Loose leads beside a camera head's arm need a guide, and crews want a spot there for a small accessory; one part serves both. It sits on the arm's flat outer face, which is 68 mm deep from front to back and has two M4 threads, one 21 mm above the other, each good for 8 mm of screw. A bundle of leads up to 10 mm across passes front to back, close to the arm. The accessory has an M5 screw, weighs up to 1 kg and reaches 100 mm outward. Space outside the arm is free, but the part turns with the head among people and leads, so it should stay small and smooth. Yearly need: 60.

Leads and accessory share one block of 6061, 22 mm out from the arm, 24 mm deep and 32 mm high, milled from bar. A 12 mm eye runs front to back, centred 8 mm from the arm, and passes the 10 mm bundle.

The two M4 screws run above and below the eye with 2.25 mm of metal between. Their heads sink 5 mm into the outer face, so an accessory can lie flat on it. The 17 mm left under the heads suits an M4×25 screw with 8 mm in the arm. An accessory of 10 N at 122 mm from the arm pulls the upper screw with about 46 N, which is little for M4.

The central M5 thread opens into the eye after 8 mm, so a longer screw would press on the leads. The outer face's top and bottom edges are rounded by 1 mm, and the block is tumbled and anodised.

The part in build123d (millimetres):

```python
"""Side block. The knob on the idler arm, with an eye for leads and a thread for accessories."""

from build123d import *

INCH = 25.4
LEFT = (-1, 0, 0)
FRONT = (0, -1, 0)
SIDES = (-1, 1)
STUD_D = INCH * 3 / 8  # 3/8-16 UNC, the tripod and camera thread of ISO 1222
CLEAR = {2.5: 2.9, 3: 3.4, 4: 4.5, 5: 5.5, 6: 6.6, 8: 9, STUD_D: 10}
COUNTERBORE = {4: 8, 5: 10, 6: 11, 8: 15}
GUIDE_L = 22
GUIDE_W = 24
GUIDE_H = 32
GUIDE_BOLT_Z = 10.5
GUIDE_GRIP = 17


def facing(point, way):
    """The place at a point whose z runs along way."""
    return Plane(point, z_dir=way).location


def outline(*points, mode=Mode.ADD):
    """Sketches a polygon; a third number rounds that corner."""
    face = Face(Wire.make_polygon([p[:2] for p in points]))
    for x, y, radius in (p for p in points if len(p) == 3):
        face = face.fillet_2d(radius, [face.vertices().sort_by_distance((x, y, 0))[0]])
    add(face if face.normal_at().Z > 0 else -face, mode=mode)


def turned(*points, mode=Mode.ADD):
    """Revolves corners (diameter, z) about z; a third number chamfers that corner."""
    plain, rim = [Vector(p[0] / 2, p[1]) for p in points], []
    for k, (point, here) in enumerate(zip(points, plain)):
        near = (plain[k - 1], plain[(k + 1) % len(plain)])
        rim += [here + (n - here).normalized() * point[2] for n in near] if len(point) == 3 else [here]
    with BuildSketch(Plane.XZ) as section:
        outline(*[(p.X, p.Y) for p in rim])
    revolve(section.sketch, Axis.Z, mode=mode)


def bore(points, way, *steps):
    """Holes that run along way, by (diameter, depth) from the mouth."""
    with BuildPart(mode=Mode.PRIVATE) as cutter:
        turned((0, steps[0][1]), *steps, *([(0, steps[-1][1])] if steps[-1][0] else []))
    with Locations(*[facing(p, way) for p in points]):
        add(cutter.part, mode=Mode.SUBTRACT)


def drilled(points, way, d, depth):
    bore(points, way, (d, 0), (d, depth))


def counterbored(points, way, d, depth, grip):
    bore(points, way, (COUNTERBORE[d], 0), (COUNTERBORE[d], depth - grip), (CLEAR[d], depth - grip), (CLEAR[d], depth))


with BuildPart() as guide:
    with BuildSketch(Plane.XZ):
        outline((0, -GUIDE_H / 2), (GUIDE_L, -GUIDE_H / 2, 1), (GUIDE_L, GUIDE_H / 2, 1), (0, GUIDE_H / 2))
    extrude(amount=GUIDE_W / 2, both=True)
    drilled([(8, GUIDE_W / 2, 0)], FRONT, 12, GUIDE_W)
    counterbored([(GUIDE_L, 0, s * GUIDE_BOLT_Z) for s in SIDES], LEFT, 4, GUIDE_L, GUIDE_GRIP)
    drilled([(GUIDE_L, 0, 0)], LEFT, 5, GUIDE_L / 2)

result = guide.part
```
